When a contactor pole opens at 400 V and 40 A, an arc burns at each of its two breaks. Design the part that draws this arc off the silver tips and cools it until the next current zero. We need 600,000 a year.

Take distances from the pole's centre and heights from the fixed tip's contact face.

- Fixed tip: 6 to 11 mm out, 5.5 mm wide, on a strap 1.2 mm below the face.
- Moving bridge: rises 4 mm. It is 8 mm wide at 6.2 mm out, 6 mm from 8.7 mm, and ends at 11.2 mm. It must not touch your part.
- Housing pocket: open to the front, 6.2 to 13.7 mm out and 11.9 mm wide. Side ledges at height 2.8 mm leave 9.3 mm free between them.
- Cover: closes the pocket at height 19.1 mm.
- Gas outlet: outward, below height 1.6 mm. Keep most of it open.

An arc is pulled toward steel, because its own magnetic field passes more easily there. So the part is a U of 0.8 mm mild steel that surrounds the break on three sides and is open toward the pole's centre. It is stamped and bent in one die, and nickel-plated against rust.

The U is 11.7 mm wide and 7.25 mm long, which fills the pocket. Its back stands 1.6 mm beyond the bridge's end, and its legs clear the bridge's widest part by 1.1 mm.

The legs stand on the side ledges. At 16 mm high they end 0.3 mm below the cover, so the part drops in from the front and needs no fastener.

The ledges hold the U 2.8 mm above the tip's face, where the arc starts. A 7.6 mm wide apron reaches 1.5 mm further down from the back, between the ledges. It leaves 2.5 of the 2.8 mm above the strap for the gas.

CAD program (OpenSCAD, mm):

```openscad
// Arc plate. x runs outward from the pole's centre; z = 0 is the legs' mid-height, 10.8 mm above the fixed tip's contact face.

$fn = 96;

ARC_T = 0.8;
ARC_X = [6.35, 13.6];
ARC_HALF = 5.85;
ARC_H = 16;
ARC_APRON = [3.8, 1.5];

eps = 0.01;

// A bent strip of thickness t and inside radius r, open toward -x, centred on the XY plane.
module formed(x, half, t, r, width) {
    module core() {
        translate([x[0], -(half - r - t)])
            square([x[1] - r - t - x[0], 2 * (half - r - t)]);
    }

    linear_extrude(width, center = true)
        intersection() {
            difference() {
                offset(r = r + t) core();
                offset(r = r) core();
            }
            translate([x[0], -half - 1])
                square([x[1] - x[0] + 1, 2 * half + 2]);
        }
}

union() {
    formed(ARC_X, ARC_HALF, ARC_T, ARC_T, ARC_H);

    // apron, toward the fixed tip
    translate([ARC_X[1] - ARC_T, -ARC_APRON[0], -ARC_H / 2 - ARC_APRON[1]])
        cube([ARC_T, 2 * ARC_APRON[0], ARC_APRON[1] + eps]);
}
```
